Upright guards stop stacks of panels on a cart's roller deck from sliding into the cabinets and the rider behind. Please design the upright itself.

Heights are from the top of the beam that carries it. An 8 mm foot plate lies on the beam, and the upright stands on that, over a 6 mm vent hole in the plate. A 3 mm cap closes its top, and the guard ends at 484 mm. Four M8 screws hold the foot. Their heads are 14 mm across, in pairs 66 mm apart, and a key must get at them with the upright in place.

A stack may lean on it with 1,000 N, horizontally, at 464 mm. Panels rub along its front, so it should be smooth and flat there.

Quantity: 240 a year.

The upright is a cantilever: 1,000 N × (464 − 8) mm = 456 N m where it meets the foot.

A square mild steel tube, 40 × 40 × 2 mm, has a section modulus of about 3.5 cm³ with its rounded corners, and sees 131 MPa. S235 yields at 235, a factor of 1.8. Square tube gives panels a flat face to rub on, with rounded edges that don't mark them, and is equally strong sideways.

The 40 mm width leaves 6 mm between the tube and the screw heads on each side, enough for a key. A 50 mm tube would leave only 1.

It is sawn to 473 mm, the height between foot plate and cap, with square ends for welding. No holes are drilled in it, since one near the foot would weaken the most loaded place. Powder coating follows once foot and cap are welded on; the foot plate's hole lets the air out during welding and in the oven.

CAD program (FreeCAD, mm):

```python
"""Guard bar, lying along x; x = 0 is its lower end, on the foot plate, 8 mm above the beam."""

import FreeCAD as App
import Part
from FreeCAD import Vector


class Section:
    """Stock tube, flat, angle or channel."""

    def __init__(self, w, h, wall=0):
        self.w = w
        self.h = h
        self.wall = wall


ROLLER_TOP = 300
GUARD_Z = ROLLER_TOP - 6  # top of the beam that carries the bar; this height, ROLLER_TOP, BAR_TOP and BAR_Z are from the floor
BAR = Section(40, 40, 2)
BAR_TOP = 778
BAR_CAP_T = 3
BAR_FOOT_T = 8
BAR_Z = GUARD_Z + BAR_FOOT_T
BAR_L = BAR_TOP - BAR_CAP_T - BAR_Z


def rounded_bar(w, h, radius, length):
    """Solid bar along x, centred on the axis, with its long edges rounded."""
    bar = Part.makeBox(length, w, h, Vector(0, -w / 2, -h / 2))
    long_edges = [e for e in bar.Edges if e.BoundBox.XLength > length / 2]
    return bar.makeFillet(radius, long_edges)


size = BAR
length = BAR_L

outer = rounded_bar(size.w, size.h, 2 * size.wall, length)
inner = rounded_bar(size.w - 2 * size.wall, size.h - 2 * size.wall, size.wall, length)
tube = outer.cut(inner)

result = tube
Part.show(result)
```
